After routine samples the robot rinses the lower 60 mm of its 2 mm probe. The probe dips into a standpipe and pumps; the liquid rises, spills over the pipe's top and has to be caught and led away by gravity.

Heights are from the tray plate under this part. The standpipe is a steel tube, 6 mm outside and 65 long, and stands from 93 to 158 mm. It must be held tightly without adhesive. The plate has a 3.4 mm hole on the axis for an M3 screw from below. The drain hose fits a barb with an M5 thread 3 mm long. A round post 17 mm across stands 17 mm away, centre to centre, and the two are tied together. The tower's foot sweeps past at 183 mm.

Water, buffers, alcohols and acetonitrile run through it. 400 a year.

Everything lies on one axis except the drain, so the well is turned from acetal bar, which stands up to these liquids and needs no finish. The neighbouring post fixes the diameter at 17 mm.

It is 166 mm high: 8 mm above the standpipe's top, to catch the overflow, and 17 mm under the tower's foot. The bore is 11 mm and leaves a 2.5 mm ring round the pipe for the liquid to fall through. The wall is then 3 mm, just what the barb's thread needs.

Below the bore, a 5.92 mm hole grips the 6 mm pipe over about 12 mm and ends at 93 mm, which sets the pipe's height. The drain enters at 110 mm, with its thread's lower edge 0.5 mm above the floor, so little liquid stays behind. The lower part is left solid, with an M3 thread 10 mm deep for the screw.

The model, in build123d:

```python
"""Shallow well."""

from math import radians, tan
from build123d import *

ADD, CUT = Mode.ADD, Mode.SUBTRACT
RIGHT = (1, 0, 0)
LEFT = (-1, 0, 0)
BACK = (0, 1, 0)
UP = (0, 0, 1)
STANDING = (Align.CENTER, Align.CENTER, Align.MIN)
PITCH = {2.5: 0.45, 3: 0.5, 4: 0.7, 5: 0.8, 6: 1.0, 6.35: 0.907}  # ISO coarse, and 1/4-28 UNF
TAP_DRILL = {2.5: 2.05, 3: 2.5, 4: 3.3, 5: 4.2, 6: 5.0, 6.35: 5.5}
WELL_D = 17
WELL_H = 166
WELL_BORE = 11
DRAIN_Z = (45, 110)
SUMP = 3
STANDPIPE_SEAT = 5.92
STANDPIPE_IN = 14


def axis(at, way, across=None):
    """A place whose +z points along way."""
    return Location(Plane(origin=at, z_dir=way, x_dir=across or (BACK if abs(way[0]) > 0.9 else RIGHT)))


def outline(corners, mode=ADD):
    """A closed outline in the open sketch; a corner's third number is its radius."""
    with BuildSketch() as shape:
        Polygon(*[c[:2] for c in corners], align=None)
        for corner in corners:
            if len(corner) > 2:
                fillet(shape.vertices().sort_by_distance((*corner[:2], 0))[0], corner[2])
    add(shape.sketch, mode=mode)


def holes(points, way, d, depth, sink=0, bore=None):
    """Holes from points along way, with a 90 degree mouth of diameter sink, or a counterbore (diameter, depth)."""
    with Locations(*[axis(p, way) for p in points]):
        Cylinder(d / 2, depth, align=STANDING, mode=CUT)
        if sink:
            Cone(sink / 2, d / 2, (sink - d) / 2, align=STANDING, mode=CUT)
        if bore:
            Cylinder(bore[0] / 2, bore[1], align=STANDING, mode=CUT)


def tapped(points, way, m, depth):
    """Blind threads, drilled two pitches deeper."""
    holes(points, way, TAP_DRILL[m], depth + round(2 * PITCH[m] + 0.1, 1), bore=(m, depth))


def turned(profile):
    """A round body from (radius, z) corners."""
    with BuildSketch(Plane.XZ) as half:
        outline(profile)
    revolve(half.sketch, Axis.Z)


drain = DRAIN_Z[1]

r, bore, grip, floor = WELL_D / 2, WELL_BORE / 2, STANDPIPE_SEAT / 2, drain - SUMP
with BuildPart() as well:
    turned([(0, 0), (r, 0), (r, WELL_H - 0.5), (r - 0.5, WELL_H), (bore + 0.5, WELL_H), (bore, WELL_H - 0.5), (bore, floor),
            (grip, floor - (bore - grip) / tan(radians(59))), (grip, floor - STANDPIPE_IN), (0, floor - STANDPIPE_IN)])
    tapped([(0, 0, 0)], UP, 3, 10)
    holes([(r, 0, drain)], LEFT, 5, r)

result = well.part
```
